In the frame of an underwater vehicle, flat ribs cross two long rails. Each crossing needs a corner piece that keeps rib and rail square.

Datum: the corner where the rib's face meets the rail's web, at the rail's mid-height.

- Rib: 30 mm aluminium plate, with 11 mm holes 10 mm inboard of the web, at heights 0 and 120.
- Rail: aluminium web 8 mm thick, 50 mm above and below the datum. Its holes can be placed to suit and finished together with this part.
- Worst load: a moment of 1.1 kN m in the plane of the web, either way, on a pitching deck. The joint must not rely on friction.
- Room: 152 mm along the rail, which is half the gap to the next rib, as the opposite corner piece needs the other half; 23 mm inboard of the web, where cables pass; 150 mm upward.
- Sea water.
- 72 a year.

A moment that may not rest on friction needs pins in the rail. Two reamed 12 mm holes, 90 apart, put 1,100 / 0.09 = 12.2 kN on each dowel, which is 127 MPa of bearing in the 8 mm web. Two M10 threads between them only clamp.

Against the rib, two M10 threads 120 apart run into the plate's edge. Prying about the top edge loads the lower one with about 8 kN, or 139 MPa in the screw. The 20 mm thickness leaves 5 mm of metal each side of these threads. Their drillings end 28.5 mm deep, so the first dowel hole starts at 36.

The piece is 148 long, just short of its opposite number. Its outline slopes from a 30 mm heel at the top to the toe, because the moment falls along the rail. It is milled from 6061-T6 plate, with 8 mm radii on the free corners.

The part in FreeCAD (millimetres):

```python
"""Knee. Two screws hold its edge against the rib, and two dowels take the moment on into the rail's web.

x runs along the rail from the rib's face, y up from the rail's mid-height. z = 0 is the middle of the thickness, 10 inboard of the web.
"""

import FreeCAD as App
import Part
from FreeCAD import Vector

RAIL_BOLT_Z = 22
KNEE_T, KNEE_L, KNEE_Z, KNEE_HEEL, KNEE_TOE = 20, 148, (-35, 135), 30, 20  # a knee squares each rib to each rail
KNEE_BOLT_Z = (0, 120)
KNEE_DOWEL_X = (42, 132)
KNEE_DOWEL = (12, 28)
PITCH = {3: 0.5, 4: 0.7, 5: 0.8, 6: 1, 8: 1.25, 10: 1.5, 12: 1.75, 16: 2, 20: 2.5}
SIDES = (1, -1)


def through_hole(x, y, d):
    return Part.makeCylinder(d / 2, KNEE_T + 2, Vector(x, y, -KNEE_T / 2 - 1))


def seat_hole(y, d, depth):
    """Tapped hole from the rib's face, with its tap drill three pitches deeper."""
    mouth, inward = Vector(-1, y, 0), Vector(1, 0, 0)
    thread = Part.makeCylinder(d / 2, depth + 1, mouth, inward)
    core = Part.makeCylinder((d - PITCH[d]) / 2, depth + 3 * PITCH[d] + 1, mouth, inward)
    return thread.fuse(core)


KNEE_SCREWS = [through_hole(sum(KNEE_DOWEL_X) / 2, side * RAIL_BOLT_Z, 10) for side in SIDES]
KNEE_DOWELS = [through_hole(x, 0, KNEE_DOWEL[0]) for x in KNEE_DOWEL_X]
KNEE_SEATS = [seat_hole(y, 10, 24) for y in KNEE_BOLT_Z]
KNEE_HOLES = KNEE_DOWELS + KNEE_SCREWS + KNEE_SEATS


def knee_blank():
    low, high = KNEE_Z
    points = [(0, low), (KNEE_L, low), (KNEE_L, KNEE_TOE), (KNEE_HEEL, high), (0, high)]
    outline = Part.makePolygon([Vector(x, y, -KNEE_T / 2) for x, y in points + points[:1]])
    blank = Part.Face(outline).extrude(Vector(0, 0, KNEE_T))
    # upright edges, except the two on the rib's face
    corners = [e for e in blank.Edges if abs(e.CenterOfMass.z) < 1 and e.CenterOfMass.x > 1]
    return blank.makeFillet(8, corners)


result = knee_blank().cut(KNEE_HOLES).removeSplitter()
Part.show(result)
```
